The inner skin of an oven door holds the glass and closes a folded outer shell, 842 x 675 mm inside. Positions are from the door's hinge-side lower corner, whose outer sheet is 1.5 mm thick. The glass is centred at (360, 337.5): a middle pane of 550 x 470 mm, on spacers in front, and a hinged inner pane of 630 x 550 mm, 4.3 kg, on a 2 mm cushion behind, which an oven gasket presses. The catch on the oven has a 38 mm head and enters the door at (798, 307). Four 4.2 mm tapping screws come through the shell's top and bottom, 250 and 700 mm from the hinge edge and 12 mm in front of this skin's rear face. The rear face sees heat, steam and detergent. 800 a year.

It has to be a flat, stiff frame that slides into the shell. I fold a shallow pan from 1.5 mm 304 stainless, 841.6 x 674.6 mm, which leaves 0.2 mm each side in the shell. Flanges of 20 mm on all four edges stiffen it and reach past the screws, whose 3.3 mm holes let the tapping screws cut their own thread.

The window is 510 x 430 mm with 25 mm corners, so the middle pane overlaps it by 20 mm all round. The wide band of sheet outside it backs the inner pane's cushion and gives room to weld on that pane's hinges and clips.

The catch passes a rounded opening of 60 x 46 mm, set 7 mm towards the free edge; it clears the 38 mm head by at least 4 mm.

The model, in FreeCAD:

```python
"""Door liner. y runs from the door's hinge edge; z runs up, with the door's lower edge at 771; x runs to the rear, with this skin's rear face at -18."""

import math

import FreeCAD as App
import Part
from FreeCAD import Vector

SKIN = 1.5
PILOT = 3.3
DOOR_X, DOOR_W, DOOR_Z, DOOR_LIP, DOOR_PLAY = (-62, -18), 845, (771, 1449), 20, 0.2
WINDOW_W = 510
WINDOW_H = 430
SPINDLE_Y = 781
SPINDLE_Z = 1130
LATCH_W = 24
CATCH_DROP = 52
CATCH_NECK = 10
VENT_HEAD = 38
MOUTH_Y = (80, 640)
MOUTH_Z = (855, 1362)
MOUTH = (sum(MOUTH_Y) / 2, sum(MOUTH_Z) / 2)
CATCH_AT = (0, SPINDLE_Y + (LATCH_W + CATCH_NECK) / 2, SPINDLE_Z - CATCH_DROP)
DOOR_SCREWS = [(DOOR_X[1] - 12, y) for y in (250, 700)]


def window(y, z, w, h, r, reach=3):
    box = Part.makeBox(2 * reach, w, h, Vector(DOOR_X[1] - reach, y - w / 2, z - h / 2))
    corners = [e for e in box.Edges if abs(e.tangentAt(e.FirstParameter).x) > 0.9]
    return box.makeFillet(r, corners)


def flange(middle, out, length, t, depth):
    """A flange folded forward along one side of the web, with an inside radius of one thickness."""
    forward = Vector(-1, 0, 0)
    along = out.cross(forward)
    s = math.sqrt(0.5)

    def prism(edges, half):
        face = Part.Face(Part.Wire(edges))
        face.translate(along * -half)
        return face.extrude(along * (2 * half))

    def at(u, v):
        return middle + out * u + forward * v

    def line(a, b):
        return Part.LineSegment(at(*a), at(*b)).toShape()

    def arc(a, b, c):
        return Part.Arc(at(*a), at(*b), at(*c)).toShape()

    fold = prism(
        [
            line((-3 * t, 0), (-2 * t, 0)),
            arc((-2 * t, 0), (-2 * t + 2 * t * s, 2 * t - 2 * t * s), (0, 2 * t)),
            line((0, 2 * t), (0, depth)),
            line((0, depth), (-t, depth)),
            line((-t, depth), (-t, 2 * t)),
            arc((-t, 2 * t), (-2 * t + t * s, 2 * t - t * s), (-2 * t, t)),
            line((-2 * t, t), (-3 * t, t)),
            line((-3 * t, t), (-3 * t, 0)),
        ],
        length / 2 - 2 * t,
    )
    # the flanges run on to meet at the corners
    wall = prism(
        [
            line((-t, 2 * t), (0, 2 * t)),
            line((0, 2 * t), (0, depth)),
            line((0, depth), (-t, depth)),
            line((-t, depth), (-t, 2 * t)),
        ],
        length / 2 - t - 0.2,
    )
    return fold.fuse(wall)


inset = SKIN + DOOR_PLAY
width = DOOR_W - 2 * inset
height = DOOR_Z[1] - DOOR_Z[0] - 2 * inset
mid_y, mid_z = DOOR_W / 2, sum(DOOR_Z) / 2

web_w, web_h = width - 4 * SKIN, height - 4 * SKIN
liner = Part.makeBox(
    SKIN, web_w, web_h, Vector(DOOR_X[1] - SKIN, mid_y - web_w / 2, mid_z - web_h / 2)
)
for side in (-1, 1):
    liner = liner.fuse(
        flange(Vector(DOOR_X[1], mid_y, mid_z + side * height / 2), Vector(0, 0, side), width, SKIN, DOOR_LIP)
    ).fuse(
        flange(Vector(DOOR_X[1], mid_y + side * width / 2, mid_z), Vector(0, side, 0), height, SKIN, DOOR_LIP)
    )
liner = liner.removeSplitter()

liner = liner.cut(window(*MOUTH, WINDOW_W, WINDOW_H, 25))
liner = liner.cut(window(CATCH_AT[1] + 7, CATCH_AT[2], VENT_HEAD + 22, VENT_HEAD + 8, 15))

for x, y in DOOR_SCREWS:
    liner = liner.cut(
        Part.makeCylinder(PILOT / 2, DOOR_Z[1] - DOOR_Z[0] + 18, Vector(x, y, DOOR_Z[0] - 9))
    )

result = liner
Part.show(result)
```
